- Front lip of a model loader's welded bucket. It enters crushed stone and carries the teeth.
- Datum: front end and underside of the bucket's floor; x forward, z up, mm.
- The floor is 1.5 thick and 161 wide. Four fingers on its front end, 12 wide and 1.5 long, stand 12 and 36 either side of centre.
- The bucket's sides stand at both ends of the lip. They reach forward to x 21.5 and down to z -1.
- Eight teeth, 22 apart, slip over the lip with slots 2.65 high and reach 17 beyond it.
- The middle should enter the pile first; lip at most 45 ahead of the floor.
- Loads: 91 N rearward; 47 N upright at one tooth's tip.
- Constant abrasion. 5 a year.

The teeth's slots and the sides' depth both suit 2.5 mm plate: from z -1 to 1.5 it is flush with the floor inside and with the sides below. I use mild steel, which welds readily to floor, sides and teeth. It is cut by laser, ground and tumbled.

The lip is a shallow spade, 39.5 mm ahead of the floor in the middle and 21.6 mm at the ends, where it meets the sides. A 30° bevel on top leaves a 0.6 mm land, thin enough to enter stone without a fragile edge.

Four notches in the rear edge take the floor's fingers and set the plate for welding. With 47 N at a tip 55 mm ahead of the seam, and only 40 mm of width working, the stress is about 62 MPa in the plate. The seam is only as thick as the 1.5 mm floor and sees about 172 MPa. Mild steel yields at 235 MPa, so this holds only if the weld goes through the floor's full thickness. Rows of 2 mm holes run behind the lip and near the seam.

The model, in build123d:

```python
"""Cutting edge; x forward, z up. The origin lies 56 behind the floor's front end and 1 below its underside."""

from math import radians, sin, tan
from build123d import *

BUCKET_HALF = 80.5
FLOOR_END = 56
EDGE_T = 2.5
LIP_U = 95.5
LIP_SLOPE = 0.222
EDGE_BEVEL = 30
EDGE_LAND = 0.6
EDGE_HOLE = 2
TOOTH_PITCH = 22
TEETH = 8
FINGER_W = 12
FINGER_L = 1.5
TAB_PLAY = 0.2
ADD = Mode.ADD
CUT = Mode.SUBTRACT
UP = (0, 0, 1)
SIDES = (1, -1)


def outline(*corners):
    """A face through corners (u, v), or (u, v, radius) where the corner is rounded."""
    points, ends, edges = [Vector(*c[:2]) for c in corners], [], []
    for k, corner in enumerate(corners):
        here = points[k]
        back, on = (points[k - 1] - here).normalized(), (points[(k + 1) % len(points)] - here).normalized()
        radius, half = corner[2] if len(corner) > 2 else 0, radians(back.get_angle(on)) / 2
        run = radius / tan(half)
        ends.append((here + back * run, here + (back + on).normalized() * (radius / sin(half) - radius) if radius else None, here + on * run))
    for k, (start, middle, end) in enumerate(ends):
        if middle is not None:
            edges.append(Edge.make_three_point_arc(start, middle, end))
        if (ends[(k + 1) % len(ends)][0] - end).length > 1e-6:
            edges.append(Edge.make_line(end, ends[(k + 1) % len(ends)][0]))
    return Face(Wire(edges))


def rect(u0, u1, v0, v1, radius=0):
    return outline((u0, v0, radius), (u1, v0, radius), (u1, v1, radius), (u0, v1, radius))


def slot(u0, u1, v0, v1):
    """The opening for a tab of those sizes."""
    (u0, u1), (v0, v1) = sorted((u0, u1)), sorted((v0, v1))
    return rect(u0 - TAB_PLAY / 2, u1 + TAB_PLAY / 2, v0 - TAB_PLAY / 2, v1 + TAB_PLAY / 2)


def discs(centres, d):
    return [Face(Wire.make_circle(d / 2, Plane((u, v, 0)))) for u, v in centres]


def pad(plane, way, sketch, start, end, mode):
    for_each = sketch if isinstance(sketch, list) else [sketch]
    extrude([Location(Vector(way) * start) * (plane * face) for face in for_each], amount=end - start, dir=way, mode=mode)


def plan(sketch, z0, z1, mode=ADD):
    """Extrudes a sketch drawn in (x, y)."""
    pad(Plane.XY, UP, sketch, z0, z1, mode)


FINGERS = [(FLOOR_END, FLOOR_END + FINGER_L, (k - 0.5) * FINGER_W, (k + 0.5) * FINGER_W) for k in (-3, -1, 1, 3)]
TOOTH_Y = [(k - (TEETH - 1) / 2) * TOOTH_PITCH for k in range(TEETH)]

lip = lambda y: (LIP_U - LIP_SLOPE * abs(y), y)
run = (EDGE_T - EDGE_LAND) / tan(radians(EDGE_BEVEL))
with BuildPart() as part:
    plan(outline((FLOOR_END, -BUCKET_HALF), lip(-BUCKET_HALF), lip(0), lip(BUCKET_HALF), (FLOOR_END, BUCKET_HALF)), 0, EDGE_T)
    for s in SIDES:
        along = Vector(-LIP_SLOPE, s, 0).normalized()
        section = Plane((LIP_U, 0, 0), x_dir=(1, s * LIP_SLOPE, 0), z_dir=along * -s) * outline((0, EDGE_LAND), (0, EDGE_T), (-run, EDGE_T))
        extrude(section, amount=90, dir=along, both=True, mode=CUT)
    plan(discs([(lip(y)[0] - 12, y) for tooth in TOOTH_Y for y in (tooth - 7, tooth + 7) if abs(y) < TOOTH_Y[-1]], EDGE_HOLE), 0, EDGE_T, CUT)
    plan(discs([(FLOOR_END + 10, y) for y in (-TOOTH_PITCH, 0, TOOTH_PITCH)], EDGE_HOLE), 0, EDGE_T, CUT)
    plan([slot(*sizes) for sizes in FINGERS], 0, EDGE_T, CUT)

result = part.part
```
